The back of a clean bench is closed by two removable steel panels, each 1,799 × 684 mm and 1.2 mm thick, screwed on round the edge. The chamber behind one of them is under pressure, and such a wide sheet would bulge and drum. Two stiffeners go on the inside of each panel, 110 mm above and below its middle.

- Pressure: 300 Pa over the whole panel.
- The cabinet's rear opening is 1,750 mm wide; the stiffener must enter it with the panel.
- Depth available inside: 80 mm.
- Permanently joined to the panel, leaving its outside smooth.
- Dry air, painted surroundings.
- 1,600 a year for this duty.

Half the panel's height bears on each rib: 300 Pa × 0.342 m = 0.10 N/mm. Over the panel's 1.8 m that bends it with 42 N·m at mid-span.

A hat section suits thin sheet best, since it puts steel far from the panel and has two flanges to spot-weld. I fold it from 1.2 mm DC01, the panel's own gauge, so the welds join equal sheets. It is 20 mm high with a 50 mm crown and about 88 mm wide over its flanges. Counted without the panel's help, the section sees about 42 MPa, far below yield. The welded panel adds more stiffness.

At 1,700 mm long it clears the rear opening by 25 mm at each end. Its 20 mm height stays well inside the 80 mm allowed.

Four folds and a plain rectangular blank make it; there are no holes.

CAD program (CadQuery, mm):

```python
"""Back rib."""

import cadquery as cq

WIDTH = 1800
T = 1.2
BEND_R = 2                                 # inside radius of the bends
POST_W = 50
INNER_X = WIDTH / 2 - POST_W

width = 50
height = 20
length = 2 * INNER_X

y, z = width / 2 - T, height - T

result = (
    cq.Workplane("YZ")
    .polyline([
        (-y - 20, 0), (-y, 0), (-y, z), (y, z), (y, 0), (y + 20, 0),
        (y + 20, T), (y + T, T), (y + T, height), (-y - T, height), (-y - T, T), (-y - 20, T),
    ])
    .close()
    .extrude(length / 2, both=True)
    # inside of the bends
    .edges("|X")
    .edges(cq.selectors.BoxSelector((-1, -y - 5, T / 2), (1, y + 5, height - T / 2)))
    .fillet(BEND_R)
    # outside of the bends
    .edges("|X and (<Z or >Z) exc (<Y or >Y)")
    .fillet(BEND_R + T)
)
```
